A plug's cable, 15.5 to 34.5 mm thick, is gripped between two jaws that slide towards each other across it, and this is the one that receives the screws; 20,000 a year. From the cable's axis, two fixed posts reach 6.5 mm towards each jaw and begin 20.3 mm to each side, with openings 9.4 mm high at 27 mm, where two 4.2 x 38 blunt screws for plastics pass; the opposite jaw seats their heads 10.5 mm beyond the axis when shut, and its ribs then stand 5 mm from it. The window along the cable is 16 mm long, each jaw takes 60 N of the cable's pull, and the screws are tightened to 1.2 Nm.

The jaw bends between two screws, so it is moulded in PA6-GF30, 15.4 mm long to slide in the 16 mm window. Its back is hollowed, with a stiffening rib.

The saddle has a radius of 18.5 mm, which takes a 34.5 mm cable. Two ribs across the pull, 1.5 mm high, bite the sheath. Shut, the jaws leave 10 mm between ribs, well under the thinnest cable.

At 34.5 mm the jaws stand 24.5 mm further apart than when shut; measured from this jaw's shut position, the screws reach only 3 mm past the axis. So the bosses reach forward through the posts' openings, to 6.3 mm on the far side. That gives 9.3 mm, or 7.6 mm of full thread without the blunt end. The pilot holes are 3.3 mm, tightest at the mouth, where that thread is.

From the ears on the holes are clear, and sleeves 7.5 mm long surround the screw ends on cables down to 19.5 mm.

CAD program (build123d, mm):

```python
"""Threaded jaw."""

from build123d import *

DRAFT, PLAY = 0.6, 0.2
CABLE_HOLE_R = 18.5
POST_W = 13
POST_Y = 20.3
JAW_W, JAW_WALL, EAR_Y, EAR_T = 15.4, 4, 33.5, 7
CLAMP_Y = 27
CLAMP_SCREW = (4.2, 38)
SLEEVE_L = 7.5
JAW_BACK = 25
SADDLE_X = 6.5
RIB_H = 1.5
WING_X = 2
EAR_X, WING_Y = POST_W / 2, POST_Y - 2 * PLAY


def turned(*points):
    """An outline of (r, z) points, revolved about z."""
    with BuildPart() as body:
        with BuildSketch(Plane.XZ):
            Polygon(*points, align=None)
        revolve(axis=Axis.Z)
    return body.part


threaded = True

seat, r, half, d = EAR_X + JAW_WALL, CABLE_HOLE_R, JAW_W / 2, CLAMP_SCREW[0]
screws = (CLAMP_Y, 0), (-CLAMP_Y, 0)
with BuildPart(mode=Mode.PRIVATE) as hollow:
    with BuildSketch(Plane.YZ.offset(WING_X)):
        RectangleRounded(2 * EAR_Y - 4, JAW_W - 6.4, 1)
        Rectangle(2 * WING_Y, 2.2, mode=Mode.SUBTRACT)  # stiffening rib
    extrude(amount=JAW_BACK, taper=-DRAFT)
    with BuildSketch():
        Polygon((0, 0), (WING_X + JAW_WALL, 0), (WING_X + JAW_WALL, WING_Y - 3), (seat, WING_Y - 2.4), (seat, EAR_Y), (0, EAR_Y), align=None)
        mirror(about=Plane.XZ)
        with Locations((SADDLE_X - r, 0)):
            Circle(r + 3)
    extrude(amount=JAW_W, both=True, mode=Mode.SUBTRACT)
with BuildPart() as jaw:
    with BuildSketch():
        with BuildLine():
            knee = (EAR_X + EAR_T + 4, WING_Y + 3)
            Polyline((WING_X, 0), (WING_X, WING_Y - 0.3), (EAR_X, WING_Y), (EAR_X, EAR_Y), (EAR_X + EAR_T, EAR_Y), knee)
            TangentArc((JAW_BACK, 0), knee, tangent=(0, 1))
            mirror(about=Plane.XZ)
        make_face()
    extrude(amount=JAW_W, both=True)
    with BuildSketch(Plane.YZ):
        RectangleRounded(2 * EAR_Y, JAW_W, 1)
    extrude(amount=JAW_BACK + 1, taper=DRAFT, mode=Mode.INTERSECT)
    add(hollow.part, mode=Mode.SUBTRACT)
    # Saddle with two ribs that bite the sheath
    flank = [(r, 3.3 - RIB_H), (r - RIB_H, 3.3), (r - RIB_H, 4), (r, 4 + RIB_H), (r, half), (0, half)]
    with Locations((SADDLE_X - r, 0)):
        add(turned(*[(x, -z) for x, z in reversed(flank)], *flank), mode=Mode.SUBTRACT)
    if threaded:  # bosses reach through the posts, with pilot holes tightest at the mouth
        with BuildSketch(Plane.YZ.offset(EAR_X)):
            with Locations(*screws):
                Circle(d + PLAY / 2)
        extrude(amount=PLAY - POST_W, taper=DRAFT)
        with BuildSketch(Plane.YZ.offset(PLAY - EAR_X)):
            with Locations(*screws):
                Circle(0.39 * d)
        extrude(amount=POST_W, taper=-DRAFT, mode=Mode.SUBTRACT)
        with BuildSketch(Plane.YZ.offset(seat)):
            with Locations(*screws):
                Circle(d / 2 + 1.4)
        extrude(amount=SLEEVE_L, taper=DRAFT)
    with BuildSketch(Plane.YZ.offset(EAR_X)):
        with Locations(*screws):
            Circle(d / 2 + PLAY)
    extrude(amount=JAW_BACK, taper=-DRAFT, mode=Mode.SUBTRACT)

result = jaw.part
```
